In the wrist of a six-axis handling arm, three spur gears run in grease on the outer face of an aluminium fork. This piece encloses them. Heights count from that face, x from the bend axis toward the tool.
- Seat: a flat face, outlined by a 95 mm radius at x = 0 and a 46 mm radius at x = -108, under a 1 mm gasket squeezed to 0.85.
- Threads in the seat, M4: five at radius 90, at 0, ±51 and ±102°; three at radius 41 about x = -108, at 118, 180 and 242°.
- Clear a fixed rim of radius 78, up to 22 high, with screw heads to 30.
- Clear a bearing flange of radius 29 about x = -108, 6 high. Its two screw lugs, of radius 5, stand at radius 31.5 and ±68°, with heads to 11.
- Clear the gears, up to 43.5 high, and their end screws at x = 0, -52 and -108, up to 48.3.
- Grease must go in and out through M6 openings without removing the piece.
- Warehouse dust and knocks; 600 a year.

The shape is a shallow box with a curved outline, and 600 a year suits a sand pattern, so I cast it in A356, rim down, and machine only the rim, the screw holes with their seats, and the plug holes.

The cavity starts 14.6 mm inside the outline, at radius 80.4, which clears the 78 mm rim. About x = -108 its radius is 31.4, which clears the 29 mm flange; the flange's lugs lie where the cavity widens. The roof is 4 mm thick and its inside lies 49 mm above the rim. With the gasket that leaves 1.6 mm over the end screws.

Long screws through the full 53 mm depth would be clumsy. Instead, 10 mm wells are plunged down the side wall to seats 6 mm above the rim, where short M4 screws hold. Behind each well 4.8 mm of wall remains at the seat.

Two M6 grease plugs sit at x = 36 and -82, far apart so that new grease crosses the gears. The roof alone is too thin for their threads, so each has a 4 mm boss inside. The bosses miss the end screws and stay 2 mm above the gears.

CAD program (CadQuery, mm):

```python
"""Bend cover. z = 0 is its machined rim, which lies 0.85 above the fork's face on the squeezed gasket; z points away from the fork."""

import math
import cadquery as cq

CLEAR = {3: 3.4, 4: 4.5, 5: 5.5, 6: 6.6, 8: 9, 10: 11, 12: 13.5, 16: 18, 20: 24}
GEAR_MODULE = 1.5
CROSS_TEETH, IDLER_TEETH, AXIS_TEETH = 30, 45, 24  # a train under each cover
IDLER_X = GEAR_MODULE * (AXIS_TEETH + IDLER_TEETH) / 2
CROSS_X = IDLER_X + GEAR_MODULE * (IDLER_TEETH + CROSS_TEETH) / 2  # from the cross shafts to the bend axis
CHEEK_TAIL_R = 46
CHEEK_R = 95
COVER_DEPTH = 53


def polar(radius, angle, centre=(0, 0)):
    return centre[0] + radius * math.cos(math.radians(angle)), centre[1] + radius * math.sin(math.radians(angle))


CROSS = (-CROSS_X, 0)
COVER_SEAT = 10  # across the seat of a screw head; 4.8 of wall stay behind it
COVER_SCREWS = [
    *(polar(CHEEK_R - COVER_SEAT / 2, a) for a in (-102, -51, 0, 51, 102)),
    *(polar(CHEEK_TAIL_R - COVER_SEAT / 2, a, CROSS) for a in (118, 180, 242)),
]
COVER_RIM, COVER_LAND, COVER_WALL = 14.5, 6, 4  # COVER_LAND: the height of the screw heads' seats
COVER_PLUGS, PLUG_BOSS, PLUG_SUNK = [(36, 0), (-82, 0)], 4, 1.5  # grease inlet and outlet, each over a boss inside
PLUG_SIZE = 6


def wrap(z, grow):
    """The band drawn anticlockwise round the cheek's two circles."""
    r, tail_r = CHEEK_R + grow, CHEEK_TAIL_R + grow
    normal = math.degrees(math.acos((CHEEK_TAIL_R - CHEEK_R) / CROSS_X))
    return (
        cq.Workplane("XY", origin=(0, 0, z))
        .moveTo(*polar(r, -normal))
        .threePointArc((r, 0), polar(r, normal))
        .lineTo(*polar(tail_r, normal, CROSS))
        .threePointArc((-CROSS_X - tail_r, 0), polar(tail_r, -normal, CROSS))
        .close()
        .val()
    )


def drafted(levels, radius):
    """A cast block: the cheek's outline, grown at each level (height, growth), with a radius on its last edge."""
    block = cq.Solid.makeLoft([wrap(z, grow) for z, grow in levels], True)
    return cq.Workplane(obj=block).faces(">Z").edges().fillet(radius)


casting = drafted([(-3, 0), (COVER_LAND + 1, -0.4), (COVER_DEPTH, -10)], 14)

# the hollow inside
core = drafted(
    [(-20, -COVER_RIM - 2), (-3, -COVER_RIM), (COVER_DEPTH - COVER_WALL, -COVER_RIM - 1.6)], 10
)
boss = (
    cq.Workplane("XZ")
    .polyline([(0, -PLUG_BOSS), (9, -PLUG_BOSS), (12, 0), (0, 0)])
    .close()
    .revolve(360, (0, 0), (0, 1))
    .faces("<Z")
    .edges()
    .fillet(2)
)
for x, y in COVER_PLUGS:
    core = core.cut(boss.translate((x, y, COVER_DEPTH - COVER_WALL)))

# rim
rim = cq.Workplane("XY", origin=(-30, 0, -3)).box(270, 200, 3, centered=(True, True, False))
cover = casting.cut(core).cut(rim)

# screws and screw head seats, then the grease plugs
top = cq.Workplane("XY", origin=(0, 0, COVER_DEPTH))
cover = (
    cover.copyWorkplane(top)
    .pushPoints(COVER_SCREWS)
    .cboreHole(CLEAR[4], COVER_SEAT, COVER_DEPTH - COVER_LAND)
)
cover = (
    cover.copyWorkplane(top)
    .pushPoints(COVER_PLUGS)
    .cboreHole(PLUG_SIZE, PLUG_SIZE + 10, PLUG_SUNK)
)

result = cover
```
